- Holds a robot's computer (620 g), control board and depth camera as one unit, lowered into the frame from above.
- Datum: x aft of the middle, y right, z above the floor, in mm.
- Rests at z 212 on M4 studs at x -196 and -150, y 0, and at x -18, y ±40. Each stud has a weld flange at its foot, 5.5 across and 1 high.
- Must pass over post caps: x -250 to -210, y ±10; and x -28 to 12, y ±59 to ±79.
- Computer: M4 clinch nuts, pressed into 5.4 holes, at x -210 and -100, y -136 and -24.
- Board supports, M3 clinch standoffs pressed into 4.2 holes: (-200, 53), (-200, 127), (-100, 53), (-104, 127).
- Camera: back at x -299, z 235, looking forward and 35 degrees down. Two M3 threads at y ±22.5 take a screw no deeper than 3.
- Indoors; 400 a year.

The camera's angle has to be right without adjustment, so camera, computer and board share one sheet, and a single bend sets the 35 degrees. Laser cutting places all the holes from one program.

The sheet is 2 mm aluminium 5052, which bends without cracking and spreads the computer's heat. The thickness also suits the camera: a stock M3 × 5 screw goes through 2 mm and enters the thread by exactly 3 mm.

The level part is 296 mm wide, to take computer and board side by side. In front it narrows to 90 mm and turns up as a tongue about 40 mm long behind the camera. A 44 × 24 mm window lets the front cap through with 2 mm on every side. Two notches in the rear edge do the same for the other caps.

Holes of 6.5 mm over the M4 studs clear their 5.5 mm flanges by 0.5 mm all round, to allow for weld distortion in the frame.

CAD program (CadQuery, mm):

```python
"""Carrier. Carries computer and control board; its tongue sets the camera's angle."""

import math
import cadquery as cq

SIDES = (-1, 1)  # left, right
BAND_LOW = (191, -335, 3.3)
SHELL_HIGH = (369, -352, 0)
NOTCH_X = -307
NOTCH_LEAN = 35
PORT_AT = 31
DECK_T = 3
DECK_Z = SHELL_HIGH[0] + DECK_T
PANE = cq.Plane((NOTCH_X, 0, BAND_LOW[0]), (0, -1, 0), (-math.cos(math.radians(NOTCH_LEAN)), 0, -math.sin(math.radians(NOTCH_LEAN))))
THIN = 2
WALL_Y = 81
TUBE = 20
POST_XS = (-240, -18, 255)
CAP_L = 40
LONG_POSTS = [(POST_XS[1], s * (WALL_Y - THIN - TUBE / 2)) for s in SIDES]
CARRIER_Z = 212
CARRIER_STUDS = [(-196, 0), (-150, 0), (POST_XS[1], -40), (POST_XS[1], 40)]
COMPUTER_AT = (-155, -80)
COMPUTER_SCREWS = [(COMPUTER_AT[0] + u * 55, COMPUTER_AT[1] + v * 56) for u in SIDES for v in SIDES]
CONTROL_AT = (-150, 90)
CONTROL_HOLES = [(-50, -37), (-50, 37), (50, -37), (46, 37)]  # one hole is offset, so that it fits one way only
CAMERA_BACK = 32
CAMERA_PITCH = 45

CAMERA_SEAT = cq.Workplane(PANE).workplane(offset=-CAMERA_BACK)

lean = math.radians(NOTCH_LEAN)
tip = CAMERA_SEAT.plane.toWorldCoords((0, PORT_AT + 13))
rear, front = POST_XS[1] + TUBE / 2, POST_XS[0] + 12
heel = tip.x + (tip.z - CARRIER_Z) * math.tan(lean)
top = CARRIER_Z + THIN
inner = heel + THIN * math.cos(lean) / (1 + math.sin(lean))

# bent sheet
carrier = (
    cq.Workplane("XZ")
    .polyline([
        (tip.x, tip.z),
        (heel, CARRIER_Z),
        (rear, CARRIER_Z),
        (rear, top),
        (inner, top),
        (tip.x + THIN * math.cos(lean), tip.z + THIN * math.sin(lean)),
    ])
    .close()
    .extrude(148, both=True)
    .edges("|Y").edges(cq.selectors.NearestToPointSelector((heel, 0, CARRIER_Z))).fillet(2 * THIN)
    .edges("|Y").edges(cq.selectors.NearestToPointSelector((inner, 0, top))).fillet(THIN)
)

# cutouts beside the tongue and around the posts
corners = (
    cq.Workplane("XY")
    .pushPoints([(front - 60, s * 105) for s in SIDES])
    .rect(120, 120)
    .extrude(DECK_Z)
    .edges("|Z").fillet(8)
)
cap = (
    cq.Workplane("XY")
    .center(POST_XS[0] + (CAP_L - TUBE) / 2, 0)
    .rect(CAP_L + 4, TUBE + 4)
    .extrude(DECK_Z)
    .edges("|Z").fillet(3)
)
posts = (
    cq.Workplane("XY")
    .pushPoints([(x + 5, y) for x, y in LONG_POSTS])
    .rect(TUBE + 14, TUBE + 4)
    .extrude(DECK_Z)
    .edges("|Z").fillet(3)
)
carrier = carrier.cut(corners).cut(cap).cut(posts)

# screw holes
carrier = (
    carrier
    .copyWorkplane(cq.Workplane("XY", origin=(0, 0, top)))
    .pushPoints(CARRIER_STUDS).hole(6.5, THIN)
    .pushPoints(COMPUTER_SCREWS).hole(5.4, THIN)
    .pushPoints([(CONTROL_AT[0] + x, CONTROL_AT[1] + y) for x, y in CONTROL_HOLES]).hole(4.2, THIN)
    .copyWorkplane(CAMERA_SEAT)
    .pushPoints([(s * CAMERA_PITCH / 2, PORT_AT) for s in SIDES]).hole(3.4, THIN + 1)
)

result = carrier
```
